A gearbox 18.8 mm thick and 22.5 mm wide sits between two side plates 20 mm apart in a toy robot. Design the piece that takes up the play on each flank; the same piece should serve left and right.

It must also centre the shaft. Crank discs of 23 mm on that shaft run between front and rear plates 24 mm apart, and they must not rub while the pupil is still building.

From the middle of the lower edge, which gearbox and side plates share:
- the 5.4 mm shaft is at 11.2 mm up;
- a 4 mm peg on one flank is at 23.2;
- two screws are at 31.8, 17.5 apart, and on one flank their 3.8 mm heads bear straight on the gearbox;
- the gearbox flank ends at 38.7, and a motor strap begins at 41.3.

Load is light clamping only. 40,000 a year, for a cheap kit.

The gap is (20 − 18.8) / 2 = 0.6 mm a side, which is a stock thickness of hard card. At 40,000 alike, one stroke of a steel-rule die cuts the outline and both holes.

For centring, the shim is 23.8 mm wide between plates 24 mm apart, and its shaft hole is 5.7 mm. The shaft can then stray 0.1 + 0.15 = 0.25 mm, half of the 0.5 mm that the discs have. The peg hole is 4.3 mm and stays empty on the other flank.

The screw heads need a 4 mm opening. As a round hole it would leave a strip of card only 1.15 mm wide at the edge, which tears, so each opening is a notch running out through the side. Corners have a 1 mm radius, which suits bent steel rule.

It is 38 mm high and stays below the strap. The outline is symmetrical, so either face can lie against the gearbox.

The model, in OpenSCAD:

```openscad
// Gearbox shim. Die-cut card, one on each flank of the gearbox: it is boxed in without play, and its shaft stands out alike on both sides.

$fn = 96;

SHAFT_D = 5.4;
BOX_END = 11.2;
MOUNT_PITCH = 17.5;
MOUNT_UP = 20.6;
SHIM_T = 0.6;  // hard card
SIDE_W = 24;
SHAFT_Z = BOX_END;  // the gearbox ends flush with the side plates' lower edge
PEG_HOLE = 4.3;
MOUNT_HOLE = 4;
SHIM_W = SIDE_W - 0.2;
SHIM_H = 38;
SHIM_R = 1;
SHAFT_HOLE = SHAFT_D + 0.3;  // in the shims: it centres the shaft between the front and rear plates until the screws are tight
MODULE = 0.5;
PINION_TEETH = 16;  // two stages alike
WHEEL_TEETH = 32;
GEAR_CENTRES = MODULE * (PINION_TEETH + WHEEL_TEETH) / 2;

// The shim's outline, counter-clockwise, with a notch in each edge for a motor screw.
function shim_corners() =
    let (
        edge = SHIM_W / 2,
        root = (MOUNT_PITCH - MOUNT_HOLE) / 2,
        low = SHAFT_Z + MOUNT_UP - MOUNT_HOLE / 2,
        high = SHAFT_Z + MOUNT_UP + MOUNT_HOLE / 2,
        half = [[edge, 0], [edge, low], [root, low], [root, high], [edge, high], [edge, SHIM_H]]
    )
    concat(half, [for (i = [len(half) - 1 : -1 : 0]) [-half[i][0], half[i][1]]]);

// Rounds the inner and outer corners alike.
module rounded(r) {
    offset(r = r) offset(r = -2 * r) offset(delta = r) children();
}

module shim() {
    linear_extrude(height = SHIM_T)
        difference() {
            rounded(SHIM_R) polygon(shim_corners());
            translate([0, SHAFT_Z]) circle(d = SHAFT_HOLE);
            translate([0, SHAFT_Z + GEAR_CENTRES]) circle(d = PEG_HOLE);
        }
}

shim();
```
